Both legs of a walking toy robot hang on this one part, which crosses the body at the hips. Distances are from the midline and apply to both sides.

The gearbox carries it in bosses whose bearing ends run from 20.5 to 23.8. A leg's strut, 3 thick, rocks on it at 25.5, by 8.6° each way, and the leg's shell bears on it out to 41. A plastic cap keeps each leg on. Its blind bore begins 6.6 inboard of the underside of its head and ends 0.1 outboard of it. That underside must come to rest 0.4 clear of the leg's outer face, which is at 48. The caps must not come off in a child's hands.

Worst load: 100 N pressed down with all of it on one foot, 31 out. The bearings are greased plastic. 100,000 a year.

Bending just outside the boss decides the diameter: 100 N × (31 − 23.8) = 720 N mm. A 3 mm rod has a section modulus of 2.65 mm³ and sees 272 MPa. At 2 mm it would see over 900 MPa and could stay bent. I take 3 mm bolt steel, hardened to about 32 HRC and nickel-plated, which also runs well in plastic.

Each cap is pushed on until its bore bottoms on the rod. The rod's end therefore belongs at 48 + 0.4 + 0.1 = 48.5 mm, and the length is 97 mm. The leg's play then comes from one cut length and not from the assembler's feel.

It is cut from wire, with 0.3 mm chamfers that lead it through the bosses. The last 4.5 mm at each end is knurled to bite into the caps. The rest stays smooth for the bearings.

CAD program (CadQuery, mm):

```python
"""Hip rod."""

import cadquery as cq

ROD_D = 3
HIP_ROD = 97

length = HIP_ROD
d = ROD_D

result = cq.Workplane("XY").circle(d / 2).extrude(length / 2, both=True).faces("|Z").chamfer(0.3)
```
